A levelling bar on a rover see-saws by about 5° each way on this part, which stands out from a fixed plate. From the plate's front face, the bar's 2 mm aluminium sheet begins 18 mm out. Its pivot hole is 6.3 mm, and ledges of the bar reach back over the part 8 mm above and 8 mm below the axis. The plate has a 3.7 mm hole for an M3 screw from behind, and a 9 mm washer under another M3 screw keeps the bar on. The bar presses up or down with up to 70 N. Dust reaches the joint and nobody oils it. Two are made a year.

I turn it from brass C360, which runs dry on the aluminium bar without galling and cuts cleanly. The journal is 6 mm across and 2.4 mm long, so the 2 mm bar keeps 0.4 mm of end play under its washer. The pressure is 70/(6 x 2) = 6 MPa.

The body is 17.8 mm long and 11 mm across, which clears the bar's ledges by 2.5 mm. Its width matters at the foot: 70 N at 19 mm is 1.3 N m, held only by one M3 screw. With 1 kN in the screw, the foot, 10.4 mm across inside its broken edge, stays closed up to 1,000 x (10.4² + 3.7²)/(8 x 10.4) = 1,460 N mm. A 6 mm stud would gape.

A 2.5 mm hole runs right through and is tapped M3 for 8.5 mm from each end, so one drilling serves both screws.

CAD program (FreeCAD, mm):

```python
"""Cross bar stud."""

import FreeCAD as App
import Part
from FreeCAD import Vector

SHEET = 2
CHANNEL = 32
HALF = CHANNEL / 2
LOWER_CROSS_Y = (176, 464, 656)
POST_D = 6
DIFF_Y = 172


def turned(outline):
    """A solid of revolution from (radius, z) corners."""
    points = [Vector(x, 0, z) for x, z in outline]
    profile = Part.Face(Part.makePolygon(points + points[:1]))
    return profile.revolve(Vector(0, 0, 0), Vector(0, 0, 1), 360)


EDGE = 0.3  # broken edges and lead-ins
DIFF_HANGER_Y = LOWER_CROSS_Y[0] + HALF
STUD_BODY, STUD_JOURNAL, STUD_D, STUD_TAP = DIFF_HANGER_Y - DIFF_Y - SHEET - 0.2, SHEET + 0.4, 11, 8.5

r, end = POST_D / 2, STUD_BODY + STUD_JOURNAL
bore = [(1.5, end), (1.5, end - STUD_TAP), (1.25, end - STUD_TAP), (1.25, STUD_TAP), (1.5, STUD_TAP)]

result = turned([(1.5, 0), (STUD_D / 2 - EDGE, 0), (STUD_D / 2, EDGE), (STUD_D / 2, STUD_BODY), (r, STUD_BODY), (r, end - EDGE), (r - EDGE, end), *bore])
Part.show(result)
```
